In a drone's gimbal, this part hangs from a corner bracket and holds the roll motor on one face and the controller board on the other. From the roll axis, the motor's base takes four M3 screws on a 25 mm circle, the board's M2.5 screws stand at (±21, ±21) mm, and an 8 mm way stays open in the middle; the bracket's 14.1 mm wide channel reaches down to 29 mm above the axis and ends at a stop 75 mm above it, with an M4 screw at 40 mm, in a slot for height adjustment. It carries 0.9 kg, centred 105 mm in front of it, through 3 g landings, and 200 are needed a year.

The load hangs far in front, so the part bends across its thickness: 26.5 N x 105 mm = 2.8 N m. At 14 x 5 mm, less the 4 mm thread, that is about 67 MPa, even without the bracket's help. A 6061-T6 plate of 5 mm is enough, and the whole shape is cut from its face.

The stem is 14 mm wide for the bracket's channel and ends 73 mm above the axis, 2 mm short of the stop. Its M4 hole is tapped, since the bracket has the slot.

Round the motor is a 33 mm hub with clear holes for the M3 screws. Four ears, 7 mm wide, reach diagonally to the board's corners and are tapped M2.5, so the board needs no frame of its own. The roots between ears, hub and stem are rounded at 2.2 mm. An 8.1 mm hole, chamfered on one side, keeps the middle open.

The model, in CadQuery:

```python
"""Upright, drawn lying on its motor face: z is the roll axis, and +x points up toward the bracket."""

import math
import cadquery as cq

CLEAR = {2: 2.4, 2.5: 2.9, 3: 3.4, 4: 4.5}  # clearance holes by thread
LEAD_IN = 0.3
GIMBAL_BOLT_CIRCLE = 25
GIMBAL_TOP = 22
GLUE_GAP = 0.05
RAIL_Z = 186
CLAMP_H = 9
ROLL_Z = 91
TOP_Z = RAIL_Z + CLAMP_H
LINK_W = 14
LINK_T = 5
BASE_HUB = 33
HUB_BOSS = 2
LINER_D = 8
SHAFT_WAY = LINER_D + 2 * GLUE_GAP
YAW_ARM_T = LINK_T + HUB_BOSS
CORNER_SCREW = 35
YAW_ARM_Z = TOP_Z - GIMBAL_TOP - YAW_ARM_T
GIMBAL_BOARD_HOLES = 42


def link_outline(hub, length):
    """A bar along +x with a round hub."""
    bar = (
        cq.Workplane("XY")
        .center(length / 2, 0)
        .rect(length, LINK_W)
        .extrude(-LINK_T)
        .edges("|Z and >X")
        .fillet(3)
    )
    joint_x = math.sqrt((hub / 2) ** 2 - (LINK_W / 2) ** 2)
    joints = cq.selectors.BoxSelector(
        (joint_x - 1, -LINK_W, -LINK_T), (joint_x + 1, LINK_W, 0)
    )
    return (
        cq.Workplane("XY")
        .circle(hub / 2)
        .extrude(-LINK_T)
        .union(bar)
        .edges("|Z")
        .edges(joints)
        .fillet(4)
    )


reach = YAW_ARM_Z - ROLL_Z

plan = link_outline(BASE_HUB, reach - 2)
for angle in (45, 135):
    ears = (
        cq.Workplane("XY")
        .slot2D(math.sqrt(2) * GIMBAL_BOARD_HOLES + 7, 7, angle)
        .extrude(-LINK_T)
    )
    plan = plan.union(ears)
outline = plan.faces(">Z").val().outerWire()
outline = outline.offset2D(2.2)[0].offset2D(-2.2)[0]  # rounds the roots of the ears

link = (
    cq.Workplane("XY")
    .add(outline)
    .toPending()
    .extrude(LINK_T)
    .faces(">Z")
    .workplane(origin=(0, 0, LINK_T))
    .hole(SHAFT_WAY)
)
link = (
    link.faces(">Z")
    .edges(cq.selectors.NearestToPointSelector((0, 0, LINK_T)))
    .chamfer(LEAD_IN)
)

link = (
    link.faces(">Z")
    .workplane(origin=(0, 0, LINK_T))
    .polarArray(GIMBAL_BOLT_CIRCLE / 2, 0, 360, 4)
    .hole(CLEAR[3])
    .pushPoints([(reach - CORNER_SCREW, 0)])
    .hole(4)
    .rarray(GIMBAL_BOARD_HOLES, GIMBAL_BOARD_HOLES, 2, 2)
    .hole(2.5)
)

result = link
```
